This pinion drives the output wheel of a servo, 33 teeth, module 0.5, 20°, shift -0.2, at 10.85 mm centres with a reduction of 3.3, while turning at up to 216 rpm on a fixed, hardened 2 mm pin ground to h5. From its lower end the output wheel's face runs from 0 to 6, and a brass wheel 3 mm wide, which brings in 0.66 N·m at stall, is carried on the pinion from 6.3 to 9.3. The mesh presses on it with 238 N, the two meshes together load the pin with about 335 N, grease is applied once for life, and 50,000 are needed a year.

It is both a gear and a bearing, so the material has to slide on a hardened pin: phosphor bronze, turned from rod, reamed and hobbed. Over 9.3 mm of bore the 335 N makes only 335 / (9.3 x 2) = 18 MPa.

A reduction of 3.3 from 33 teeth gives 10 teeth. Shifting them outward by 0.4 takes away nearly all undercut and leaves a root of 4.15, so there is 1.07 of metal round the bore.

For 3 mm at one end the same teeth are turned down to 5.7. They enter a matching hole in the brass wheel and carry its torque as ten keys, and the full teeth behind them form the shoulder it is pressed against. The press squeezes the bore a little, so it is reamed to 2.01 and not to 2.00.

The model, in CadQuery:

```python
"""Third pinion, drawn upside down: z = 0 is its upper end, which carries the brass wheel."""

from math import acos, cos, pi, radians, sin, tan
import cadquery as cq


class Gear:
    def __init__(self, module, teeth, shift, thinning, addendum=1):
        self.module = module
        self.teeth = teeth
        self.shift = shift
        self.thinning = thinning
        self.addendum = addendum


PRESSURE_ANGLE = 20
PINION_1 = Gear(0.3, 11, 0.45, 0.015)
PINION_2 = Gear(0.4, 10, 0.4, 0.015)
PINION_3 = Gear(0.5, 10, 0.4, 0.01)


def pitch_d(gear):
    return gear.module * gear.teeth


def tip_d(gear):
    return gear.module * (gear.teeth + 2 * gear.addendum + 2 * gear.shift)


def root_d(gear):
    return gear.module * (gear.teeth - 2.5 + 2 * gear.shift)


PINION_3_L, STUB_3_D, WHEEL_3_W = 9.3, 5.7, 3
PIN_BORES = {PINION_1: 2.03, PINION_2: 2.02, PINION_3: 2.01}  # the faster the gear, the more play; its wheel closes each by 0.008, 0.007 and 0.005
BREAK = 0.1


def polar(radius, angle):
    return radius * cos(angle), radius * sin(angle)


def toothed(gear, outside):
    """Involute teeth between two diameters; one tooth stands on +x."""
    tip, root, angle = outside / 2, root_d(gear) / 2, radians(PRESSURE_ANGLE)
    base, pitch = pitch_d(gear) / 2 * cos(angle), 2 * pi / gear.teeth
    thickness = gear.module * (pi / 2 + 2 * gear.shift * tan(angle)) - gear.thinning

    def half(r):
        roll = acos(min(base / r, 1))
        return thickness / pitch_d(gear) + tan(angle) - angle - tan(roll) + roll

    foot = base if base > root + 0.03 else root
    radii = [foot + (tip - foot) * k / 4 for k in range(5)]
    outline = cq.Workplane("XY").moveTo(*polar(root, -half(root)))
    for k in range(gear.teeth):
        middle = k * pitch
        if foot > root:
            outline = outline.lineTo(*polar(foot, middle - half(foot)))
        outline = (
            outline
            .spline([polar(r, middle - half(r)) for r in radii[1:]], includeCurrent=True)
            .threePointArc(polar(tip, middle), polar(tip, middle + half(tip)))
            .spline([polar(r, middle + half(r)) for r in radii[-2::-1]], includeCurrent=True)
        )
        if foot > root:
            outline = outline.lineTo(*polar(root, middle + half(root)))
        outline = outline.threePointArc(
            polar(root, middle + pitch / 2), polar(root, middle + pitch - half(root))
        )
    return outline.close()


def pinion_section(gear, length, stub_d, stub_l):
    """A pinion's blank with its stub at z = 0."""
    bore, stub, tip = PIN_BORES[gear] / 2, stub_d / 2, tip_d(gear) / 2
    return [(bore, 0), (stub - BREAK, 0), (stub, BREAK), (stub, stub_l), (tip, stub_l), (tip, length - BREAK), (tip - BREAK, length), (bore, length)]


PINION_3_SECTION = pinion_section(PINION_3, PINION_3_L, STUB_3_D, WHEEL_3_W)

blank = cq.Workplane("XZ").polyline(PINION_3_SECTION).close().revolve(360, (0, 0, 0), (0, 1, 0))
teeth = toothed(PINION_3, tip_d(PINION_3) + 0.02).extrude(PINION_3_L)

result = blank.intersect(teeth)
```
